The upper half of a pool cleaner's turbine chamber guides water and leaves from the rotor to a turning outlet tube, under 0.3 bar of suction; 40,000 a year. Taking the rotor's axis as datum and up as the tube's direction, the rotor is 68 mm across and 44 mm wide, with 16.4 mm hubs leaving both sides; the lower chamber's rim passes through the axis, falls 12 degrees to the rear, is 48 mm wide inside with 2 mm walls, reaches 46.5 mm forward and 37.2 mm back, and carries a 2.5 mm high key on each side, 14 to 21 mm behind the axis. The tube, 38.4 mm across, stands 15.8 mm ahead of the axis; its thrust washer rests 54.9 mm up and presses down with 35 N, a collar 14.3 mm lower, 43.4 mm across, pulls up with 20 N when the cleaner is lifted, and the outer cover's underside lies 52.4 mm up, with a 48.5 mm hole round the tube's axis.

Suction pulls the walls in toward the rotor, so stiffness decides the shape. The walls are 2 mm thick, with four ribs on the outside of each side wall. The widest strip between ribs is 21 mm and sees about 1.7 MPa (0.03 x 21.2² / (2 x 2²)). The roof and the rounded rear have no ribs and span 48 mm from side to side. Taken as a flat strip held at both edges, they see about 8.6 MPa (0.03 x 48² / (2 x 2²)), where ABS yields at some 40 MPa, and bow in by about 0.3 mm (0.03 x 48⁴ / (32 x 2200 x 2³)). The ribs' feet reach below the rim and straddle the lower chamber, so the hood's side walls lean on it too. Notches over the two keys set the place fore and aft.

The roof clears the rotor by about 2 mm. The neck rises from it with a 38.9 mm bore, 0.5 mm over the tube, since the washer on top does the sealing. A shoulder 14 mm down stops the collar.

Four posts round the neck end 0.1 mm under the outer cover, which traps the piece without screws and takes the pull of lifting. It is moulded in ABS, since it lies in the shade, and pulled along the neck, so that hood and neck need no side cores. The rim slopes, so plain half-round notches over the rotor's hubs would curl 0.2 mm under at their rear flank (8.6 x (1 - cos 12°)) and catch in the mould. They are round only above the level of the rotor's axis, and from there the flank runs straight down, with 0.6 degrees of draft.

The model, in CadQuery:

```python
"""Turbine cover. The origin lies on the wheels' axle, 8.8 mm ahead of the rotor's axis and 1.9 mm above it; y runs to the rear, and z up along the tube.
TURBINE, CHAMBER_Y and RIM_KEY are measured from there along the sloping rim."""

import math
import cadquery as cq

WALL = 2.5
RIB = 2.0
DRAFT = 0.6
PITCH_UP = 12  # the lower chamber's rim falls to the rear by this angle
PLAY = 0.3  # end float of moulded pieces
RUN = 0.2  # gap between the ribs' feet and the lower chamber, a side
CHAMBER_X, CHAMBER_Y = 24, (-37.5, 46.2)  # the lower chamber inside: half its width, and its front and rear
CHAMBER_RIB_X = 30.3
RIM_KEY = (23, 30, 2.5)
SWIVEL_Y = -7
COLLAR_FLOOR = 53
TURBINE_HUB_R = 8.2
HOOD_TOP, HOOD_RIBS, HOOD_FINGER = 34, (-26, -2.4, 19.5, 33), 5  # the ribs reach down past the rim, and bear on the lower chamber
NECK_R = 22
NECK_TOP = 53
NECK_L = 14
STEM_R = 19.2
STEM_PLAY = 0.5


def slope(length, angle=DRAFT):
    return abs(length) * math.tan(math.radians(angle))


def polar(radius, angle):
    return radius * math.cos(math.radians(angle)), radius * math.sin(math.radians(angle))


TURBINE = (9, 0)


def outline(plane, corners, gap=0.0):
    """A polygon through corners, its sides moved out by gap."""
    profile = plane.polyline(corners).close()
    return profile.offset2D(gap, "intersection") if gap else profile


def both_sides(half):
    """The corners of a symmetric outline, from those on one side."""
    return half + [(-u, v) for u, v in half[::-1] if u]


def turned(corners):
    """A section (r, z) turned about the swivel's axis."""
    return (
        cq.Workplane("XZ", origin=(0, SWIVEL_Y, 0))
        .polyline(corners)
        .close()
        .revolve(360, (0, 0, 0), (0, 1, 0))
    )


def rim_key(gap=0.0):
    front, rear, high = RIM_KEY
    across = cq.Workplane("YZ").transformed(rotate=(0, 0, -PITCH_UP))
    corners = [(front - 0.5, -1), (rear + 0.5, -1), (rear - high / 2, high), (front + high / 2, high)]
    return outline(across, corners, gap).extrude(30, both=True)


def hub_notch():
    """Round above the rotor's axis, and straight down below it, so that it leaves the mould along the neck."""
    (y, z), r, deep = polar(TURBINE[0], -PITCH_UP), TURBINE_HUB_R + 0.4, 6
    lean = slope(r + deep)
    corners = [(y - r - lean, z - deep), (y + r + lean, z - deep), (y + r, z + r), (y - r, z + r)]
    section = cq.Sketch().polygon(corners + corners[:1]).vertices(">Y").fillet(r)
    return cq.Workplane("YZ").placeSketch(section).extrude(30, both=True)


def hood_side(wall):
    (front, _), (rear, rear_z) = (polar(y, -PITCH_UP) for y in CHAMBER_Y)
    corners = [(front - 0.3, rear_z - 6), (front + 0.7, HOOD_TOP), (rear - 1, HOOD_TOP), (rear + 0.1, rear_z - 6)]
    return (
        outline(cq.Workplane("YZ"), corners, wall)
        .extrude(40, both=True)
        .edges("|X").edges(">Z").edges("<Y").fillet(7 + wall)
        .edges("|X").edges(">Z").edges(">Y").fillet(35 + wall)
    )


def hood(wall):
    """The upper turbine chamber, upright on the swivel's axis."""
    corners = both_sides([(CHAMBER_X + 0.2, -18), (CHAMBER_X - 0.4, HOOD_TOP + 2)])
    return hood_side(wall).intersect(outline(cq.Workplane("XZ"), corners, wall).extrude(60, both=True))


NECK_FOOT = NECK_TOP - NECK_L  # the shoulder under which the swivel's collar lies

# the chamber's rim, in the upright frame of the turbine cover
above_rim = cq.Workplane("XY").transformed(rotate=(-PITCH_UP, 0, 0)).rect(200, 200).extrude(100)
cover = hood(RIB).intersect(above_rim)

# ribs against the suction; their feet straddle the lower chamber, so that the side walls bear on it
chamber = CHAMBER_X + RIB + RUN
below = (
    cq.Workplane("XZ")
    .transformed(rotate=(-PITCH_UP, 0, 0))
    .polyline(both_sides([(chamber, 0), (chamber + 0.05, 1.5 - HOOD_FINGER), (chamber + 2, -HOOD_FINGER - 3)]))
    .close()
    .extrude(60, both=True)
)
for y in HOOD_RIBS:
    foot = -math.copysign(slope(y, PITCH_UP), y) - HOOD_FINGER
    blade = (
        cq.Workplane("XY", origin=(0, y, foot))
        .rect(2 * CHAMBER_RIB_X, 2.4)
        .extrude(HOOD_TOP + RIB - foot, taper=DRAFT)
        .intersect(hood_side(RIB - 0.5))
        .cut(below)
    )
    cover = cover.union(blade)

collar = (
    turned([
        (0, HOOD_TOP - 1),
        (NECK_R + WALL, HOOD_TOP - 1),
        (NECK_R + WALL - 0.1, NECK_FOOT + WALL),
        (NECK_R + 0.15, NECK_FOOT + WALL + 1),
        (NECK_R, NECK_TOP),
        (0, NECK_TOP),
    ])
    .edges("%CIRCLE").edges(">>Z[-3]").fillet(1.5)
    .edges("%CIRCLE").edges(">Z").fillet(0.3)
)
cover = cover.union(collar)

# posts on which the top cover bears
post_h = COLLAR_FLOOR - WALL - 0.1 - (HOOD_TOP - 1)
posts = (
    cq.Workplane("XY", origin=(0, SWIVEL_Y, HOOD_TOP - 1))
    .polarArray(NECK_R + 2.7, 45, 360, 4)
    .rect(7.4 + 2 * slope(post_h), 1.6 + 2 * slope(post_h))
    .extrude(post_h, taper=DRAFT)
)
cover = cover.union(posts).cut(hood(0))

bore = STEM_R + STEM_PLAY / 2
neck = [(NECK_R + 0.1, HOOD_TOP - 2), (NECK_R, NECK_FOOT), (bore + slope(NECK_L), NECK_FOOT), (bore, NECK_TOP - PLAY), (bore + PLAY, NECK_TOP)]
cover = cover.cut(turned([(0, HOOD_TOP - 2), *neck, (0, NECK_TOP)]))
cover = cover.cut(hub_notch()).cut(rim_key(PLAY / 2))

result = cover
```
